Two belt pulleys, each 148.4 mm across, turn on a mower's side wall with their axes 331.7 mm apart. A guard encloses them, and this part is the upper half of its rim. Measured from the wall, the pulleys run from 42 to 86 mm and their end bolts reach 97. A flat cover closes the guard at 104. The lower half of the rim, which carries the fixings to the wall, meets this one midway between the axes. Fingers must find no hole in the rim itself, though the wall ends short of it round the upper pulley. Thrown cuttings strike it. The belts run flush with the pulleys' rims. About midway between the axes, a tensioning roller 100 mm across presses on the belts' backs. It reaches 75 mm out from the line between the axes, and 82 at the slack end of its travel. The yearly need is 300, one per machine.

The rim only has to follow the belts at a safe distance, so thin sheet will do. A strip of 2 mm S235, about 602 x 104 mm, is laser-cut and rolled into a U with an outside radius of 87 mm.

That leaves 10.8 mm between the pulley and the inside of the rim, and 3 mm beside the tensioning roller at the slack end of its travel. The two straight legs are 166 mm long and end exactly midway, where they are butt-welded to the other half. With the rim split there, each blank needs only one rolled bend.

The strip is as wide as the cover's distance from the wall, so it closes against the cover and, where the wall reaches that far, against the wall. It has no holes, and the cover welded to its front edge keeps the legs from spreading.

The rim can't close the guard's back round the upper pulley. The wall ends up to 39 mm short of the rim's inside there, and a hand can reach through to the pulley and belts, which start only 42 mm beyond the wall. A lip turned in from the rim has to pass over the pulley when the guard is drawn off, so it could be no deeper than the 10.8 mm beside it, and would leave up to 28 mm open. The wall's designer is therefore asked to carry the wall's outline out to the rim's outside there, 87 mm from the upper axis and, along the legs, 87 mm from the line between the axes. This rim's back edge then lies on the wall all along. With the shorter wall the gap is open, and the mower mustn't be run.

The model, in CadQuery:

```python
"""Outer guard top. It is drawn lying on its side: the origin is midway between the pulleys' axes, the upper axis is at x = -GUARD_L / 2, and y runs out from the wall."""

import math
import cadquery as cq

END_IN, END_T = 498, 8
END_OUT = END_IN + END_T
CROSS = (211, 256)
GUARD_T = 2
OUTER_GUARD_R, OUTER_GUARD_Y = 87, 610
GUARD_L = math.hypot(*CROSS)
INNER_R = OUTER_GUARD_R - GUARD_T

# one half of the outer guard's rim, with its back edge on y = 0
band = (
    cq.Workplane("XZ")
    .moveTo(0, OUTER_GUARD_R)
    .lineTo(-GUARD_L / 2, OUTER_GUARD_R)
    .threePointArc((-GUARD_L / 2 - OUTER_GUARD_R, 0), (-GUARD_L / 2, -OUTER_GUARD_R))
    .lineTo(0, -OUTER_GUARD_R)
    .lineTo(0, -INNER_R)
    .lineTo(-GUARD_L / 2, -INNER_R)
    .threePointArc((-GUARD_L / 2 - INNER_R, 0), (-GUARD_L / 2, INNER_R))
    .lineTo(0, INNER_R)
    .close()
    .extrude(END_OUT - OUTER_GUARD_Y)
)

result = band
```
